- The end of a rover gripper's jaw: it holds samples and also presses buttons and flips switches, so its point must be slim.
- Datum: the gripping plane, x away from the object; z down from the jaw's lower face.
- Jaw: ends in a tenon 14 mm (x) × 20 mm (y) × 22 mm long, centred at x = 17.
- Fixing point: a 3.3 mm pilot hole across the tenon along y, at z = 12, for a 4.2 × 25 mm tapping screw.
- Pad: 2 mm rubber sheet, glued on, its outside on the gripping plane.
- Load: up to 150 N at the very tip, pushing it outward.
- Wears and breaks; students swap it at the field with one screw.
- Two a year, plus spares.

A broken tip should cost an hour or two of printing, so it is PETG with five walls and 60 % infill. It lies on its gripping face, which puts the layers along the finger; bending then pulls along them and not between them.

The upper part is 46 mm wide and tapers to 40 mm over 31 mm. It has a pocket with 0.15 mm play round the tenon, which takes the bending, so one screw is enough. The screw's head sits in a 9 mm counterbore, which is only 1.8 mm deep, so the head stands out by over 1 mm. Both sides have one, so the piece fits either jaw.

Below, a finger 14 mm wide runs on for 35 mm and thins from 19 to 9 mm. At its root, 150 N × 35 mm on 14 × 19 mm gives 6 MPa. The face stands 2 mm back for the pad. Two spare 3 mm holes are left in the sides.

The model, in CadQuery:

```python
"""Fingertip. Here z runs up, and the jaw's lower face lies at z = -302."""

import cadquery as cq

CLEAR = {3: 3.4, 4: 4.5, 5: 5.5, 6: 6.6, 8: 8.4}  # clearance holes
JAW_END = -302
TENON, TIP_SCREW, TIP_SPARE_HOLE = (14, 20, 22), (17, -314), (17, -328)
PAD_T, TIP_TOP, TIP_KNEE, TIP_KNEE_Z, FINGER_W, FINGER, TIP_END = 2, (36, 46), (25, 40), -333, 14, (21, 11), -368

TIP_SEAT = 20  # of its screw, from the middle


def tapered(top, z_top, bottom, z_bottom):
    """A loft between two rectangles, each (back, width), with their fronts at PAD_T."""
    return (
        cq.Workplane("XY", origin=(0, 0, z_top))
        .moveTo((PAD_T + top[0]) / 2, 0)
        .rect(top[0] - PAD_T, top[1])
        .workplane(offset=z_bottom - z_top)
        .moveTo((PAD_T + bottom[0]) / 2, 0)
        .rect(bottom[0] - PAD_T, bottom[1])
        .loft()
    )


part = tapered(TIP_TOP, JAW_END, (TIP_KNEE[0] + 3, TIP_KNEE[1]), TIP_KNEE_Z).union(
    tapered((FINGER[0], FINGER_W), TIP_KNEE_Z, (FINGER[1], FINGER_W), TIP_END)
)

pocket_depth = TENON[2] + 0.5
part = part.cut(
    cq.Workplane("XY", origin=(TIP_SCREW[0], 0, JAW_END - pocket_depth))
    .box(TENON[0] + 0.3, TENON[1] + 0.3, pocket_depth, centered=(True, True, False))
)

part = part.cut(cq.Workplane("XZ").moveTo(*TIP_SCREW).circle(CLEAR[4] / 2).extrude(TIP_SEAT, both=True))
for way in (1, -1):
    head = cq.Workplane("XZ").workplane(offset=way * TIP_SEAT).moveTo(*TIP_SCREW).circle(9 / 2).extrude(way * 5)
    spare = (
        cq.Workplane("XZ")
        .workplane(offset=way * TIP_TOP[1] / 2)
        .moveTo(*TIP_SPARE_HOLE)
        .circle(3 / 2)
        .extrude(-way * 8)
    )
    part = part.cut(head).cut(spare)

result = part
```
